Please design the bearing for a small rotor that swings 36° and back at 1 to 2°/s, once in each trial of an insect trap. It runs on a fixed nylon journal, 6.8 in diameter, that stands between a floor at z 3.0 and a ceiling at z 8.6. The rotor's bore is 8.5 and reaches from z 3.4 to z 8.3; its barrel is 10.3 across. The floor is an acrylic plate with a 7.0 hole round the journal, and the rotor's weight rests on it.

Two springs pull the rotor sideways, together with 24 N at most. The torque to spare is only some 8 N mm, so friction counts. One of the springs is a hot coil that passes about 2 mm from the barrel. Oil is ruled out, as live bees are close by. We build five traps a year.

Low friction without oil, beside a hot coil, points to PTFE. It is turned from bar, which suits a round piece in small numbers.

The body is 8.54 across and is pressed into the 8.5 bore, with a 0.15 chamfer to start it. It is 4.9 long, as the rotor is. The bore is 7.1, so it keeps free play on the 6.8 journal after pressing has closed it a little; the swing needs no closer fit.

A flange 10.3 across and 0.4 thick lies between the rotor and the floor. It carries the rotor's weight, keeps the nylon off the acrylic and sets the height, with 0.3 left under the ceiling.

With the flange, and less a chamfer at the mouth, 5.15 of bore bears on the journal. Even if both springs pulled the same way, the pressure would be 24 / (6.8 × 5.15) = 0.69 MPa, which is low for PTFE at this speed.

The part in build123d (millimetres):

```python
"""Rotor bush."""

from build123d import *

JOURNAL_D = 6.8
PRESS = 0.04
FLANGE_T, RELIEF, BUSH_EDGE = 0.4, 0.25, 0.15
ROTOR_BUSH = (JOURNAL_D + 0.3, 8.5, 4.9, 10.3, None)
UP = (Align.CENTER, Align.CENTER, Align.MIN)
DOWN = (Align.CENTER, Align.CENTER, Align.MAX)


def from_below(point):
    return Location(point, (180, 0, 0))


def flanged_bush(bore, seat, length, flange, land):
    """Drawn upside down: the flange's shoulder lies on z = 0, which is z 3.4 in the trap, and the body points down.
    With a land given, the bore is relieved below it; this bush has none, and bears over its whole length."""
    mouth = bore + RELIEF * bool(land)
    with BuildPart() as bush:
        Cylinder(flange / 2, FLANGE_T, align=UP)
        Cylinder((seat + PRESS) / 2, length, align=DOWN)
        chamfer(bush.edges().sort_by(Axis.Z)[0], BUSH_EDGE)
        with Locations(from_below((0, 0, -length))):
            Hole(bore / 2)
            if land:
                Hole(mouth / 2, length + FLANGE_T - land)
            else:
                CounterSinkHole(bore / 2, bore / 2 + BUSH_EDGE, counter_sink_angle=90)
    return bush.part


result = flanged_bush(*ROTOR_BUSH)
```
